Under a stage platform, the rolling ends of its guiding scissors run in steel channels, and each channel hangs from a beam by two of these pieces; sixteen are needed a year. Take as datum the roller's axis where it crosses the scissor's middle plane: the beam is 80 mm wide about that plane and 50 mm deep, with 5 mm corners and its underside 70 mm above the axis, while the channel lies 99 to 149 mm out from the plane with its upper face 40 mm above the axis. A roller 112 mm out presses up or down with about 1.1 kN as it runs along the channel, up to 109 mm past the outer of the two pieces, which stand 360 mm apart. If the lift runs into its end stops, the channel is pushed lengthways with about 3 kN.

The channel lies beside the beam and lower, so the bracket has to reach out and then down. A flat plate on edge does both in one piece. I cut it by laser from 10 mm S235.

Its root covers the flat part of the beam's side, 40 mm high between the corner radii, so the weld sits on flat metal. From there it runs out to the channel and drops to a seat 50 mm wide, the channel's full width. The inner corner has a 5 mm radius, and the outer top corner is cut off at a slant where nothing bears.

With the roller 109 mm past the outer bracket, that one bears 1.1 × 469 / 360 = 1.43 kN. At 72 mm from the beam this gives 103 N m, or 39 MPa at the root. The end stop is harder, since it bends the plate the thin way: 1.5 kN for each bracket at 84 mm, halved because the channel ties both together, is 63 N m, or 94 MPa.

The part in build123d (millimetres):

```python
"""Upper track bracket. The origin is on the roller's axis in the scissor's middle plane; +x runs out to the channel and +y points down, so the beam lies at -y."""

from collections import namedtuple
from build123d import *

Section = namedtuple("Section", "kind w h wall")
Pivot = namedtuple("Pivot", "d seat sleeve flange_d flange bush head screw access lug drop")
CORNER = 1  # inside corner radius
RHS_80_50 = Section("box", 80, 50, 4)
CHANNEL = Section("channel", 80, 50, 8)
PLATE_CORNER = 5
BIG = Pivot(d=30, seat=34, sleeve=45, flange_d=42, flange=2, bush=26, head=10, screw=10, access=48, lug=15, drop=70)
UPPER_TRACK_AT = 149
BRACKET_THICK = 10
beam = RHS_80_50
back = UPPER_TRACK_AT

side, face, seat = beam.w / 2, -BIG.drop - CORNER - beam.wall, -CHANNEL.w / 2
heel = -BIG.drop - beam.h + CORNER + beam.wall
with BuildPart() as part:
    with BuildSketch() as outline:
        Polygon((side, face), (side, heel), (back - CHANNEL.h, heel), (back, face), (back, seat), (back - CHANNEL.h, seat), (back - CHANNEL.h, face), align=None)
        fillet(outline.vertices().sort_by_distance((back - CHANNEL.h, face))[0], PLATE_CORNER)
    extrude(amount=BRACKET_THICK)

result = part.part
```
